Inside a robot's elbow a 14 mm cable bundle passes through a hollow gear unit. It must never touch the gears, and their grease must not reach it.

Datum: the unit's output face, measuring inward. The guard screws to that face, which has three M3 threads on a 46 mm circle. The arm bolted over it leaves a pocket 57 mm across and 3.5 deep for whatever stands proud. From 0 to 40 mm the unit's bore is 32 and stands still with the guard; grease must not creep out there. From 40 to 87 a gear with a 34 mm bore turns at up to 1,200 rpm. A lip seal for a 32 mm shaft touches the guard at about 91 and swings with the elbow at 185°/s.

Flat plugs have to pass through the guard. Quantity: 300 a year.

One outside diameter does three jobs: 31.97 mm centres the guard in the 32 bore, suits the seal, and clears the turning gear by 1 mm all round. Plugs want the widest bore, so the wall is only 2 mm and the bore 28. A plastic wall that thin would be a poor running surface for the seal, so I use C45 steel.

The pocket decides the flange. It is 56 mm across and 3 thick, and leaves no height for screw heads, so the three M3 holes are countersunk.

An O-ring of 1 mm cord sits in a groove 26 mm in, still within the fixed bore. The groove leaves 1.2 mm of wall, which is enough because the guard carries no load.

It ends at 99 mm, past the seal, with a lead-in outside and chamfered mouths inside. It is turned and blackened. Plain turning is too rough for the seal and would wear its lip until grease gets past, so the track from 88 to 97 mm is also polished to Ra 0.2 to 0.8 before blackening, until no spiral marks are left for grease to follow.

The part in CadQuery (millimetres):

```python
"""Elbow tube."""

import cadquery as cq

LEAD_IN = 0.5
PLAY = 0.03  # off each made spigot
ELBOW_CORD = 1
CORD_FITTED = 0.8
ELBOW_UNIT_FACE, ELBOW_UNIT_BORE = 50, 32
ELBOW_SEAL_BORE = 32
GEAR_CASE_TOP = 47
BOLT_M, BOLT_CLEAR, BOLT_GRIP, BOLT_CIRCLE = 3, 3.4, 3, 46


def spigot(d):
    return (d - PLAY) / 2


def guard_tube(d, bore, length, flange, thick):
    """A flanged tube that keeps the cables from the gears."""
    profile = [
        (bore / 2 + 2, -thick),
        (flange / 2 - LEAD_IN, -thick),
        (flange / 2, LEAD_IN - thick),
        (flange / 2, -LEAD_IN),
        (flange / 2 - LEAD_IN, 0),
        (spigot(d), 0),
        (spigot(d), length - 2),
        (d / 2 - 0.6, length),
        (bore / 2 + 0.6, length),
        (bore / 2, length - 1.5),
        (bore / 2, 3 - thick),
    ]
    return cq.Workplane("XZ").polyline(profile).close().revolve(360, (0, 0, 0), (0, 1, 0))


def groove(d, cord, z):
    """For an O-ring on a shaft: its floor's diameter and its two flanks."""
    return d - 2 * CORD_FITTED * cord, z - 0.7 * cord, z + 0.7 * cord


# The seal's track, from z = 88 to 97, is polished to Ra 0.2 to 0.8 without spiral marks, before blackening.
tube = guard_tube(ELBOW_SEAL_BORE, 28, ELBOW_UNIT_FACE + GEAR_CASE_TOP + 2, 56, BOLT_GRIP)
TUBE_RING_Z = 26  # in the bore of the reducer's carrier
floor, low, high = groove(ELBOW_UNIT_BORE, ELBOW_CORD, TUBE_RING_Z)

ring = (
    cq.Workplane("XY", origin=(0, 0, low))
    .circle((ELBOW_UNIT_BORE + 1) / 2)
    .circle(floor / 2)
    .extrude(high - low)
)

result = (
    tube.faces("<Z")
    .workplane(origin=(0, 0, -BOLT_GRIP))
    .polarArray(BOLT_CIRCLE / 2, 0, 360, 3)
    .cskHole(BOLT_CLEAR, 2 * 1.12 * BOLT_M, 90)
    .cut(ring)
)
```
